A sheet-metal cover slides between the two walls of a bent steel housing with a nominal 1 mm of play on each side. Two M8 bolts a side then draw the wall and the cover's flange together. Something has to fill the play at the bolts, or the flange will be pulled out of shape.

The overlap of wall and flange is 25 mm wide and 116 mm high. The bolts are 82 mm apart, one above the other, 11 mm in from the wall's end; the lower one is 16 mm above the bottom of the overlap. The real gap varies from housing to housing, so the fitter must be able to leave a piece out or add one. It goes in from the end, after the cover and before the bolts. Wet, dirty outdoor use. 800 a year.

The gap sets the thickness at 1 mm, and one size can be stacked or left out as each housing needs.

One strip spans both bolts, so the fitter handles one piece a side and it cannot turn on a single bolt. It measures 20 × 102 mm, which stays inside the 25 × 116 mm overlap. Two 9 mm holes, 82 mm apart, give the M8 bolts room to find their nuts.

The strip sits bare in a wet joint, where thin mild steel would rust away, so it is stainless 304. It is laser cut and then tumbled, since a burr would spoil a 1 mm fit. The corners have a 3 mm radius.

The part in CadQuery (millimetres):

```python
"""Cover shim, drawn about its own middle, with y up.

The bolt heights count from a line 732 below the bottom of the overlap; only the distance between them is used.
"""

import cadquery as cq

CLEAR = {6: 6.6, 8: 9, 10: 11, 12: 13.5, 16: 17.5}  # ISO 273
COVER_BOLT_Z = (748, 830)
COVER_PLAY, COVER_SHIM = 1, (20, 102)  # the covers go in with play, and shims, as many as the bent housing needs, fill it under the bolts

half = (COVER_BOLT_Z[1] - COVER_BOLT_Z[0]) / 2

result = (
    cq.Workplane("XY")
    .box(*COVER_SHIM, COVER_PLAY)
    .edges("|Z")
    .fillet(3)
    .faces(">Z")
    .workplane(origin=(0, 0, 0))
    .pushPoints([(0, -half), (0, half)])
    .hole(CLEAR[8])
)
```
